Cover over a drone's electronics; 100 a year.

- Datum: hub centre at the top of the crown, +y to the nose.
- Beneath the crown: a flat plate on four M3 posts, at (±31, -16) and (±29, 18).
- On the crown, at the centre: a mast foot 23 mm across. Three M3 screws at radius 8, at 35°, 145° and 270°, join it to the plate through the cover.
- Also through the crown: a key stick at (0, 25), its rubber cap made for a 20 mm hole, with a 3 mm tether hole 22 mm away; a 3 mm light pipe at (12, -13); the mast's lead at (0, -29), in a grommet for a 6 mm hole in a 1.5 mm wall.
- A lamp lead enters the right rear side, in the same size of grommet.
- Inside, lowest and widest: a receiver 20 x 36 mm, centred at x = -58, its top 46 mm below the datum.
- Hub plate: 56 mm below. Arm screws on it at radius 78.5, at 30° and every 60°, must be reachable with the cover on.

The arm screws and the receiver pull against each other: one wants a narrow cover, the other a wide one. A hexagon settles it. Its flats face the arms and lie 75 mm out at the rim, just inside the screw heads. Its corners point left and right and reach 85 mm, which gives the receiver its room.

At 100 a year an injection mould would not pay. The cover is vacuum-formed from 1.5 mm black polycarbonate over a raised tool, then trimmed at the rim and drilled in a jig. Every face leans inward so that it draws off: the short skirt by 4°, the sides above it much more. Corners are rounded 6 mm and creases 4 mm, so the sheet does not thin sharply there. The crown meets the tool first and stays near 1.5 mm. Around it, some 139 cm² of sheet must cover 286 cm², so the sides end at roughly half the 1.5 mm that the model shows; they carry only themselves and the lamp lead, and that is enough. The lead's grommet would sit loose in so thin a wall, so a 0.8 mm polycarbonate washer is glued inside, round its hole, to bring it back to about 1.5 mm.

The rim ends 51 mm below the crown, leaving 5 mm above the hub plate. The mast's load goes into the plate beneath, so the thin crown is only clamped. Screw holes are 3.4 mm, and their uneven pattern lets the cover fit one way only.

The model, in FreeCAD:

```python
"""Canopy. z = 0 is the floor under the drone; the brief's datum, the top of the crown, lies at z = 205.02."""

import math
import FreeCAD as App
import Part
from FreeCAD import Vector

ARM_Z = 122  # the arms' lower edge over the floor
PLATE = 1.52
M3_CLEAR = 3.2
ROOT_H = 25
UPPER_Z = ARM_Z + ROOT_H
UPPER_TOP = UPPER_Z + PLATE
POSTS = ((-31, -16), (-29, 18), (31, -16), (29, 18))  # the rear pair stands wider, so the canopy and its mast fit one way only
DECK_POST = 30
ROOF_POST = 20
DECK_Z = UPPER_TOP + DECK_POST
DECK_T = 2
ROOF_PLATE_T = 3
CANOPY_Z, CANOPY_WALL = 154, 1.5
ROOF_PLATE_Z = DECK_Z + DECK_T + ROOF_POST
ROOF_Z = ROOF_PLATE_Z + ROOF_PLATE_T + CANOPY_WALL
CANOPY_ROWS = ((86.4, CANOPY_Z), (86, 159), (62, 202.5), (46, ROOF_Z))  # rim, skirt, shoulder, crown
CANOPY_HIP, CANOPY_CREASE = 6, 4
GROMMET_D, KEY_PORT_D = 6, 20
KEY_PORT_Y, MAST_LEAD_Y = 25, -29  # holes in the crown
KEY_TETHER = 22
KEY_BARB = 3
KEY_TURN = -10
KEY_LAMP = (12, -13)
PIPE_D = 3
LAMP_LEAD_FACET = (330, 178)  # bearing and height
FOOT_PCD = 16
FOOT_BEARINGS = (35, 145, 270)


def cos(degrees):
    return math.cos(math.radians(degrees))


def sin(degrees):
    return math.sin(math.radians(degrees))


def polar(radius, bearings):
    return [(radius * cos(a), radius * sin(a)) for a in bearings]


def facet(bearing, z):
    """A place on one of the canopy's sloping faces, with its z pointing out."""
    (r0, z0), (r1, z1) = CANOPY_ROWS[1:3]
    lean = math.degrees(math.atan2((r0 - r1) * cos(30), z1 - z0))
    x = (r0 + (r1 - r0) * (z - z0) / (z1 - z0)) * cos(30)
    turn = App.Placement(Vector(0, 0, 0), App.Rotation(Vector(0, 0, 1), bearing))
    return turn * App.Placement(Vector(x, 0, z), App.Rotation(Vector(0, 1, 0), 90 - lean))


FOOT_HOLES = polar(FOOT_PCD / 2, FOOT_BEARINGS)


def hexagon(apothem, hip, z):
    """A level hexagon with rounded corners, one of them on +x."""
    arcs = []
    for bearing in range(0, 360, 60):
        (cx, cy), = polar((apothem - hip) / cos(30), [bearing])
        arcs.append([Vector(cx + x, cy + y, z) for x, y in polar(hip, (bearing - 30, bearing, bearing + 30))])
    edges = []
    for arc, following in zip(arcs, arcs[1:] + arcs[:1]):
        edges.append(Part.Arc(*arc).toShape())
        edges.append(Part.LineSegment(arc[2], following[0]).toShape())
    return Part.Wire(edges)


def canopy_body(inset=0.0, skirt=0.0):
    """The canopy's solid form, shrunk by inset all round, with the skirt carried on below the rim."""
    rows = [Vector(r * cos(30), 0, z) for r, z in CANOPY_ROWS]
    rows[0] = rows[0] + (rows[0] - rows[1]).normalize() * skirt
    ways = [(b - a).normalize() for a, b in zip(rows, rows[1:])]
    inward = [*[Vector(-w.z, 0, w.x) for w in ways], Vector(0, 0, -1)]
    rows = [p + (m + n) * (inset / (1 + m.dot(n))) for p, m, n in zip(rows, [inward[0], *inward], inward)]
    body = Part.makeLoft([hexagon(row.x, CANOPY_HIP - inset, row.z) for row in rows], True, True)
    creases = [e for e in body.Edges
               if abs(e.Vertexes[0].Z - e.Vertexes[-1].Z) < 0.01 and e.Vertexes[0].Z > rows[0].z + 0.1]
    return body.makeFillet(CANOPY_CREASE - inset, creases)


CROWN_HOLES = [*[(p, M3_CLEAR + 0.2) for p in (*POSTS, *FOOT_HOLES)], ((0, KEY_PORT_Y), KEY_PORT_D), ((0, MAST_LEAD_Y), GROMMET_D), (KEY_LAMP, PIPE_D),
               ((-KEY_TETHER * cos(KEY_TURN), KEY_PORT_Y - KEY_TETHER * sin(KEY_TURN)), KEY_BARB)]
CANOPY_HOLES = [*[(App.Placement(Vector(x, y, ROOF_Z), App.Rotation()), d) for (x, y), d in CROWN_HOLES], (facet(*LAMP_LEAD_FACET), GROMMET_D)]

outside, inside = canopy_body(), canopy_body(CANOPY_WALL, 2)
canopy = outside.cut(inside)
for place, d in CANOPY_HOLES:
    hole = Part.makeCylinder(d / 2, 4 * CANOPY_WALL, Vector(0, 0, -2 * CANOPY_WALL))
    canopy = canopy.cut(hole.transformed(place.toMatrix()))

result = canopy
Part.show(result)
```
